- Standing body of a robot air swivel. It passes six air lines, up to 10 bar, into a core that turns inside it. Depths run from its front face.
- Core: aluminium, 56 mm diameter, polished, with air inlets at depths 6.4, 14, 21.6, 29.2, 36.8 and 44.4.
- Seven bought seals part the channels: glide ring 56 × 57 × 2 inside O-ring 57 × 1.8.
- Endwise it runs between two turning faces 51.1 apart, 64 mm across in front and 63 behind.
- Six M5 port inserts on one side: knurl 8 mm, flange 11 mm, length under flange 8 mm, O-ring 7 × 1 on a 7 mm neck.
- Rear plate: pilot 66.85 × 1, held by four M5 screws at 30, 150, 210 and 330 degrees from the port side. Four more M5 holes, at 60, 120, 240 and 300 degrees, take the robot's rotation stop, which keeps the body from turning. All eight lie at radius 39 and have steel sleeves 7.5 × 8.
- Cover opposite the ports: two M3, 11 mm either side of centre, depth 27.5.
- A film label must stay on.
- 10 to 50 °C, low mass, no bearings; 400 a year.

Without bearings, the body itself must run on the core. Acetal does that and is light. It is turned from bar, then milled to 82 mm across flats.

The bore is 56.25 mm. Length is 52 mm, with a 67 × 1.2 rebate that centres the rear plate. That leaves 50.8 mm between the running faces, so 0.3 mm of play; heating to 50 °C uses about 0.13 mm of it.

Seal grooves of 60 × 2.2 squeeze the 1.8 mm cord to 1.5 mm, or 17%. Between them lie air channels of 61 × 2. The channels are only 7.6 mm apart and the insert flanges are 11 mm wide, so the ports stand in two columns, 8 mm either side of centre.

The corner holes are 10 mm wide and narrow to 7.5 mm for the last 8 mm. The steel sleeves sit there and take the screw force off the plastic. Glue fails on acetal, so the label pocket has 0.4 mm undercuts at its ends.

The model, in build123d:

```python
"""Housing."""

from math import cos, radians, sin, tan
from build123d import *

EDGE = 0.3  # broken edges
HOUSING_D = 90
FLAT = 41
HOUSING_L = 52
CORNER_R, CORNERS, CORNER_SINK = 39, (30, 60, 120, 150, 210, 240, 300, 330), 10
LIMITER_D, LIMITER_L = 7.5, 8  # steel sleeves keep the screws' force off the acetal
REBATE_D, REBATE = 67, 1.2  # centres the rear plate; its floor is the rear thrust face
CORNER_SEAT, SWIVEL_L = HOUSING_L - LIMITER_L, HOUSING_L - REBATE
PORTS = [(-8, 45), (8, 38.5), (-8, 30.5), (8, 22.5), (-8, 14.5), (8, 6.5)]  # y and depth of ports 1 to 6
POCKET_AT, POCKET_L, POCKET_W, POCKET_FLOOR = 45, 36, 12, 42.8
TUCK = 0.4
TUCK_H = 0.6
SWIVEL_D, SWIVEL_PLAY, CHANNEL_PITCH = 56, 0.25, 7.6
GROOVE_D = 60
GROOVE_W = 2.2
CHANNEL_D, CHANNEL_W, PASSAGE_D, PORT_DEPTH = 61, 2, 3, 9.5
CHANNELS = [SWIVEL_L / 2 + (2.5 - i) * CHANNEL_PITCH for i in range(6)]
SWIVEL_SEALS = [SWIVEL_L / 2 + (3 - i) * CHANNEL_PITCH for i in range(7)]
KNURL_SEAT = 7.9
PORT_NECK_L = 1.5
PORT_GLAND_D = 8.6
PLUG_DEPTH, COVER_THREAD = 40, 7.5  # depth of the cover's connector, from which HOUSING_TAPS are measured toward the front; tapped depth
HOUSING_TAPS = [(-11, 12.5), (11, 12.5)]


def polar(r, angle):
    return r * cos(radians(angle)), r * sin(radians(angle))


def around(r, angles, z=0):
    return [Pos(*polar(r, a), z) for a in angles]


def radial(angle, r, z):
    """A plane that faces outward, r from the axis, with its x along the axis."""
    return Plane((*polar(r, angle), z), x_dir=(0, 0, 1), z_dir=(*polar(1, angle), 0))


DOWN = (Align.CENTER, Align.CENTER, Align.MAX)


def drill(d, depth):
    """A blind hole of full diameter to depth, with the drill's point."""
    with BuildPart() as hole:
        with BuildSketch(Plane.XZ):
            Polygon((0, 0), (0, -depth - d / 2 / tan(radians(59))), (d / 2, -depth), (d / 2, 0), align=None)
        revolve(axis=Axis.Z)
    return hole.part


def outline(inset=0):
    with BuildSketch() as sketch:
        Circle(HOUSING_D / 2 - inset)
        Rectangle(2 * (FLAT - inset), 2 * (FLAT - inset), mode=Mode.INTERSECT)
    return sketch.sketch


bore = (SWIVEL_D + SWIVEL_PLAY) / 2
with BuildPart() as housing:
    extrude(outline(), -HOUSING_L)
    with Locations(Pos(0, 0, -HOUSING_L) * Rot(180, 0, 0)):
        CounterBoreHole(bore, REBATE_D / 2, REBATE)
    mouths, rebate, _ = housing.edges().filter_by(GeomType.CIRCLE).group_by(SortBy.RADIUS)
    chamfer([*mouths, rebate.sort_by(Axis.Z)[0]], EDGE)
    with Locations([(0, 0, -depth) for depth in SWIVEL_SEALS]):
        Cylinder(GROOVE_D / 2, GROOVE_W, mode=Mode.SUBTRACT)
    with Locations([(0, 0, -depth) for depth in CHANNELS]):
        Cylinder(CHANNEL_D / 2, CHANNEL_W, mode=Mode.SUBTRACT)
    with Locations(around(CORNER_R, CORNERS)):
        CounterBoreHole(LIMITER_D / 2, CORNER_SINK / 2, CORNER_SEAT)
    with Locations([Pos(FLAT, y, -depth) * Rot(0, 90, 0) for y, depth in PORTS]):
        CounterBoreHole(KNURL_SEAT / 2, PORT_GLAND_D / 2, PORT_NECK_L, PORT_DEPTH)
        Cone(PORT_GLAND_D / 2, PORT_GLAND_D / 2 + EDGE, EDGE, align=DOWN, mode=Mode.SUBTRACT)
    with Locations([Pos(FLAT, y, -depth) * Rot(0, 90, 0) for (y, _), depth in zip(PORTS, CHANNELS)]):
        Cylinder(PASSAGE_D / 2, FLAT - bore + PASSAGE_D, align=DOWN, mode=Mode.SUBTRACT)
    with Locations([Pos(-FLAT, x, y - PLUG_DEPTH) * Rot(0, -90, 0) for x, y in HOUSING_TAPS]):
        add(drill(3, COVER_THREAD + 1), mode=Mode.SUBTRACT)  # M3 for the terminal cover
    with BuildSketch(radial(POCKET_AT, POCKET_FLOOR, -HOUSING_L / 2)):
        SlotOverall(POCKET_L, POCKET_W)
    extrude(amount=HOUSING_D / 2 - POCKET_FLOOR, mode=Mode.SUBTRACT)
    with BuildSketch(radial(POCKET_AT, POCKET_FLOOR, -HOUSING_L / 2)):
        SlotOverall(POCKET_L + 2 * TUCK, POCKET_W)
    extrude(amount=TUCK_H, mode=Mode.SUBTRACT)

result = housing.part
```
